Two battery packs lie side by side on a drone's upper plate and must not slide forward or back in flight. Each is 76 × 190 × 65 mm and weighs 2.05 kg. Their centres are at x = ±48, y = 0, with the nose to −y. Their sockets are in the rear ends, 39 mm or more above the base.

Straps, 20 mm wide, run down against the packs' outer sides at y = ±55 and through the plate. Between the packs, also at y = ±55, stand two foam spacers that fill the 20 mm gap, and a 2 mm foam pad lies under each pack; spacers and pads are taped to this part. The plate has openings of 54 × 84 mm under the packs for reaching fuses, M4 holes at (0, ±75), and a grommet with a 16 mm flange at (0, −26). Two 8 mm masts stand on this part at (0, 1) and (0, 25), held by M4 screws from below. Packs are changed many times a day. 150 a year.

The straps hold the packs down and, by pulling them against the spacers, sideways, so only the fore-and-aft stops are missing. One sheet with a lip bent up at each end provides them: 1.5 mm aluminium 5052, laser-cut, with both bends at a 1.5 mm inside radius.

The lips stand 193 mm apart inside, so a pack drops in with 1.5 mm of play at each end. They are 15 mm high, well below the sockets. The long sides have no lips, because the straps pass there. The sheet is 172 mm wide and ends flush with the packs.

Two windows repeat the plate's 54 × 84 mm openings, so lifting a pack still gives access to the fuses. An 18 mm hole clears the grommet's flange. Four 4.5 mm holes on the middle line take the tray's screws and the masts' feet. Eight slots, 54 × 12 mm, lie under the packs.

Hands and lithium packs pass the lips many times a day, and the tight straps rub on the long edges, so nothing here may be left square or sharp. The lips' four upper corners are rounded to 5 mm, which the laser cuts with the outline. All edges, those of the holes too, are deburred and broken by about 0.3 mm while the sheet is still flat.

CAD program (CadQuery, mm):

```python
"""Battery tray."""

import cadquery as cq

CLEAR = {3: 3.4, 4: 4.5}
SERVICE_WINDOW = (54, 84, 6)  # through pad, tray and upper plate: each pack is the lid over the board's plugs and fuses
SMALL_GROMMET = (12, 8, 16)
PACK = (76, 190, 65)
PACK_X = 48
TRAY_W, TRAY_T, TRAY_LIP, TRAY_PLAY, TRAY_SCREW_Y, TRAY_SLOT_Y = 172, 1.5, 15, 1.5, 75, (58, 80)
TRAY_CORNER_R = 5  # hands and packs pass the lips' upper corners; all edges are also broken by about 0.3, which is not drawn
GPS_Y = 13
MAST_PITCH = 24
GPS_LEAD_Y = -26
SIDES = (1, -1)
TRAY_HOLES = [(0, s * TRAY_SCREW_Y) for s in SIDES]
MAST_TOPS = [(0, -s * MAST_PITCH / 2) for s in SIDES]
MAST_FEET = [(x, GPS_Y + y) for x, y in MAST_TOPS]
TRAY_L = PACK[1] + 2 * (TRAY_PLAY + TRAY_T)


def tray_holes():
    width, length, corner_r = SERVICE_WINDOW
    windows = (
        cq.Workplane("XY")
        .pushPoints([(s * PACK_X, 0) for s in SIDES])
        .rect(width, length)
        .extrude(TRAY_T)
        .edges("|Z")
        .fillet(corner_r)
    )
    holes = (
        cq.Workplane("XY")
        .pushPoints(TRAY_HOLES + MAST_FEET)
        .circle(CLEAR[4] / 2)
        .pushPoints([(0, GPS_LEAD_Y)])
        .circle(SMALL_GROMMET[2] / 2 + 1)
        .pushPoints([(sx * PACK_X, s * y) for sx in SIDES for y in TRAY_SLOT_Y for s in SIDES])
        .slot2D(width, 12)
        .extrude(TRAY_T)
    )
    return windows.union(holes)


inside = (
    cq.Workplane("XY", origin=(0, 0, TRAY_T))
    .box(TRAY_W, TRAY_L - 2 * TRAY_T, TRAY_LIP, centered=(True, True, False))
    .edges("|X and <Z")
    .fillet(TRAY_T)
)

tray = (
    cq.Workplane("XY")
    .box(TRAY_W, TRAY_L, TRAY_LIP, centered=(True, True, False))
    .edges("|X and <Z")
    .fillet(2 * TRAY_T)
    .cut(inside)
    .cut(tray_holes())
    .edges("|Y and >Z")  # the lips' upper corners
    .fillet(TRAY_CORNER_R)
)

result = tray
```
